Power for a vacuum furnace's side heater enters through six ports in its double wall. Each port needs a sleeve. Distances are from the wall's outer skin.

- The wall is stainless steel 304, 45 mm deep, with water between its skins. Its holes are 80.1 mm. With vacuum inside, the sleeve sees 3.5 bar from outside.
- A PTFE bush, 63.75 mm across, fits inside and ends 58 mm inward. Its 96 mm collar seats 35 mm outward, on a 70 x 3 mm O-ring.
- An insulating cap with a 100 x 2 mm internal thread draws the bush onto its seat. The cap's rim comes to 21 mm from the skin.
- Shade the bush's inner end from the hot zone.
- A live nut, 58 mm across, begins 99 mm inward. Keep 10 mm away from it.
- The joint to the outer skin must be reachable with a welding torch.
- 18 a year.

The sleeve joins two walls, guides the bush and gives the cap its thread. All of that is round, so it is turned from 110 mm bar. The O-ring's groove is turned too, so that its tool marks run along the seal and not across it. 304 welds readily to walls of the same steel.

- **Body:** 80 mm outside and 64 mm inside, which leaves the bush 0.25 mm of play. Under 3.5 bar the 8 mm wall sees only 0.35 x 40 / 8 = 1.8 MPa.
- **Flange:** 100 mm across and 15 mm thick, threaded on its rim for the cap. Its underside stands 20 mm off the skin, so a torch gets beneath it.
- **Seal:** the groove in the outer face is 2.3 mm deep and squeezes the 3 mm cord by 0.7 mm, or 23%.
- **Inner end:** it reaches 88 mm inward, 30 mm past the bush, and so shades the PTFE from slanting radiation. That still leaves 11 mm to the live nut.

The model, in build123d:

```python
"""Side sleeve."""

from build123d import *

PORT_IN = 88
PORT_FLANGE_Z = 20
PORT_FACE = 35
LARGE_FEED = dict(sleeve=80, bore=64, flange=100, cap=115, stem=40, head=85, head_l=95, collar=96, ring=70, nut=58, lead=60)
RING_CORD, RING_GROOVE = 3, (4, 2.3)
LOW = (Align.CENTER, Align.CENTER, Align.MIN)


def outline(points, plane=Plane.XY):
    with BuildSketch(plane) as sketch:
        Polygon(*points, align=None)
    return sketch.sketch


def boss(d, z0, z1, xy=(0, 0), mode=Mode.ADD):
    with Locations((*xy, min(z0, z1))):
        Cylinder(d / 2, abs(z1 - z0), align=LOW, mode=mode)


def bores(d, z0, z1, points=((0, 0),)):
    with Locations(*[(*p, min(z0, z1)) for p in points]):
        Cylinder(d / 2, abs(z1 - z0), align=LOW, mode=Mode.SUBTRACT)


def ring_groove(bore, z, way=-1):
    """The face groove for an O-ring of that bore."""
    r, (wide, deep) = (bore + RING_CORD) / 2, RING_GROOVE
    revolve(outline([(r - wide / 2, z), (r + wide / 2, z), (r + wide / 2, z + way * deep), (r - wide / 2, z + way * deep)], Plane.XZ), axis=Axis.Z, mode=Mode.SUBTRACT)


def port_sleeve(d, bore, flange, face=PORT_FACE):
    with BuildPart() as piece:
        boss(d, -PORT_IN, face)
        boss(flange, PORT_FLANGE_Z, face)
        bores(bore, -PORT_IN, face)
    return piece.part


feed = LARGE_FEED

with BuildPart() as piece:
    add(port_sleeve(feed["sleeve"], feed["bore"], feed["flange"]))
    ring_groove(feed["ring"], PORT_FACE)

result = piece.part
```
